Inside an optical plug, light leaves a circuit board at right angles and must enter fibres that run along it. This part makes the turn. Datum (mm): the centre of the ferrule's front face; x along the fibres into the ferrule, z towards the board.

- Board face at z 1.75; the part is bonded to it.
- Laser and photodiode arrays: 0.25 high, at x -2, y ±1, four channels each at 0.25 pitch.
- Driver and amplifier chips: 1.6 x 3 x 0.25, at x -4.6, y ±1.75, with bond wires.
- MT ferrule: 12 fibres at 0.25 pitch; two Ø0.7 guide holes 4.6 apart. It must be placed without strain from pitch errors.
- A spring clip 8 wide presses the ferrule on with 10 N and hooks behind the part's far end; its back lies beyond z -2.15.
- Room: 9.7 wide.
- Up to about 80 °C; 200,000 a year.

Lenses, mirror and guide pins hold their places best in one piece, so this is a single injection moulding in clear PPSU, on diamond-turned inserts. A slide forms the pins and the lenses facing the fibres.

Two rows of 12 lenses, radius 0.25, stand before the dies and the fibres. At an index of 1.64 the focus is 0.25 / 0.64 = 0.39 mm away. The die room is therefore 0.67 deep: 0.25 of die and 0.42 of stand-off. Between the rows a groove gives a 45° face. Light is totally reflected there, since the critical angle is 38°.

The pins are 0.695 for holes of 0.7, with coned tips. One is round; the other is trimmed to a diamond, which allows about 0.01 of pitch error. They need to hold about 0.003, which is work for an optics moulder.

The block measures 7.5 x 9.2 x 3.25. A seat 0.18 deep in its far end catches the clip.

The far end with its seat, the outer sides and the groove's sides lie along the mould's draw, and would drag without draft, so they have 1°. The groove is 7 wide at its mouth, and narrows towards its floor by 0.03 a side. The mould parts at the chamfer's edge, z -1.1, since the clip's seat opens only towards the board; from there the outer sides and the far end lean in by 0.05 each at the board face. The seat widens towards the board, and its floor passes x -7.3 at the fibres' height, near where the clip bears. The front stays square, since the slide forms it.

The part in CadQuery (millimetres):

```python
"""Lens block."""

import math

import cadquery as cq

CARD_Z = 5.25
GAP = 0.05
PLAY = 0.1
OPTIC_Z = 3.5
LENS_L, LENS_W, LENS_H, LENS_WALL, LENS_WEB, DIE_ROOM_HALF, DIE_ROOM_END = 7.5, 9.2, 3.25, 1.1, 1.1, 3.9, -1.1
LENS_FOOT = CARD_Z - OPTIC_Z
MIRROR_X, MIRROR_TOP, MIRROR_FOOT = -2, 0.3, -0.7
LENSLET_R, LENSLET_SAG, INDEX = 0.25, 0.03, 1.64
STAND_OFF = round(LENSLET_R / (INDEX - 1), 2) + LENSLET_SAG
FIBRES, FIBRE_PITCH = 12, 0.25
RIBBON_W = FIBRES * FIBRE_PITCH
ARRAY = (1.2, 1.5, 0.25)
DIE_ROOM = ARRAY[2] + STAND_OFF
MT_PIN_PITCH = 4.6
PIN_D, PIN_L, PIN_TIP, PIN_TAPER = 0.695, 1.6, 0.4, 20  # the fibres need the pins to about 0.003, as an optics moulder holds them
PIN_DIAMOND = [(-0.3, 0), (0, -0.45), (0.3, 0), (0, 0.45)]  # trims one pin to two lands of 0.15, which take up the scatter of the pitch
CLIP_W = 8
CLIP_CATCH = 0.2
CLIP_LEAD_IN = 0.4
DRAFT = 1  # degrees, on the walls along the mould's draw


def span(x0, x1, y0, y1):
    """The corners of a rectangle between limits."""
    return [(x0, y0), (x1, y0), (x1, y1), (x0, y1)]


def lean(height):
    """How far a drafted wall leans over a height."""
    return height * math.tan(math.radians(DRAFT))


def bar(points):
    """A long bar along x, from the (y, z) points of its +y half."""
    outline = points + [(-y, z) for y, z in points[::-1]]
    return cq.Workplane("YZ", origin=(-2 * LENS_L, 0, 0)).polyline(outline).close().extrude(4 * LENS_L)


back, groove, front, inside = LENS_FOOT - LENS_H, LENS_FOOT - DIE_ROOM - LENS_WEB, LENS_WALL - LENS_L, LENS_W / 2 - LENS_WALL
parting = back + CLIP_LEAD_IN

# The mould parts at the chamfer's edge: from there the sides and the far end lean in to the board face.
# The slide forms the front, which stays square
lens = (
    cq.Workplane("XZ", origin=(0, LENS_W, 0))
    .polyline([
        (0, parting),
        (0, LENS_FOOT),
        (lean(LENS_FOOT - parting) - LENS_L, LENS_FOOT),
        (-LENS_L, parting),
        (CLIP_LEAD_IN - LENS_L, back),
        (-CLIP_LEAD_IN, back),
    ])
    .close()
    .extrude(2 * LENS_W)
    .intersect(bar([
        (LENS_W / 2 - CLIP_LEAD_IN, back),
        (LENS_W / 2, parting),
        (LENS_W / 2 - lean(LENS_FOOT - parting), LENS_FOOT),
    ]))
)

# Room for the dies; a groove whose 45 degree face is the mirror
die_room = (
    cq.Workplane("XY", origin=(0, 0, LENS_FOOT))
    .polyline(span(front, DIE_ROOM_END, -DIE_ROOM_HALF, DIE_ROOM_HALF))
    .close()
    .extrude(-DIE_ROOM, taper=5)
)
pocket = (
    cq.Sketch()
    .polygon([
        (front, back),
        (DIE_ROOM_END, back),
        *[(MIRROR_X - z, z) for z in (MIRROR_FOOT, MIRROR_TOP)],
        (MIRROR_X - 2 * MIRROR_TOP, groove),
        (front + PLAY, groove),
        (front, back),
    ])
    .vertices("not <Y")
    .fillet(0.15)
    .reset()
)
groove_room = (
    cq.Workplane("XZ", origin=(0, LENS_W, 0))
    .placeSketch(pocket)
    .extrude(2 * LENS_W)
    .intersect(bar([(inside, back), (inside - lean(LENS_H), LENS_FOOT)]))
)
lens = lens.cut(die_room).cut(groove_room)
lens = (
    lens.edges()
    .filter(lambda e: abs(abs(e.Center().y) - inside) < GAP and e.Center().z > back + GAP)
    .fillet(PLAY)
)
lens = lens.edges().filter(lambda e: abs(e.Center().z - LENS_FOOT + DIE_ROOM) < GAP).fillet(0.3)

# A seat that the clip's front jaw snaps into; it opens towards the board
seat = (
    cq.Workplane("XZ", origin=(-LENS_L, LENS_W, 0))
    .polyline([(0, -1), (CLIP_CATCH + lean(-0.6), -0.6), (CLIP_CATCH + lean(LENS_FOOT), LENS_FOOT), (0, LENS_FOOT)])
    .close()
    .extrude(2 * LENS_W)
    .intersect(bar([(CLIP_W / 2 + PLAY, back), (CLIP_W / 2 + PLAY + lean(LENS_H), LENS_FOOT)]))
)
lens = lens.cut(seat)

# A row of lenses over the dies, and one in a recess before the fibres
lens = lens.cut(cq.Workplane("XY").box(2 * STAND_OFF, RIBBON_W + 4 * PLAY, 0.8))
sink = LENSLET_R - LENSLET_SAG
lenslet = cq.Workplane("XY").sphere(LENSLET_R).rotate((0, 0, 0), (0, 1, 0), 135).val()
for centre in ((MIRROR_X, 0, LENS_FOOT - DIE_ROOM - sink), (-STAND_OFF - sink, 0, 0)):
    row = (
        cq.Workplane("XY", origin=centre)
        .rarray(FIBRE_PITCH, FIBRE_PITCH, 1, FIBRES)
        .eachpoint(lambda loc: lenslet.moved(loc), True)
    )
    lens = lens.union(row)

# Guide pins with coned tips: a round one places the ferrule, a diamond one keeps it from turning
tip_r = PIN_D / 2 - PIN_TIP * math.tan(math.radians(PIN_TAPER))
pin = (
    cq.Workplane("XY")
    .polyline([(0, 0), (PIN_L, 0), (PIN_L, tip_r), (PIN_L - PIN_TIP, PIN_D / 2), (0, PIN_D / 2)])
    .close()
    .revolve(360, (0, 0, 0), (1, 0, 0))
)
diamond_pin = pin.intersect(cq.Workplane("YZ").polyline(PIN_DIAMOND).close().extrude(PIN_L))
lens = lens.union(pin.translate((0, -MT_PIN_PITCH / 2, 0)))
lens = lens.union(diamond_pin.translate((0, MT_PIN_PITCH / 2, 0)))

result = lens
```
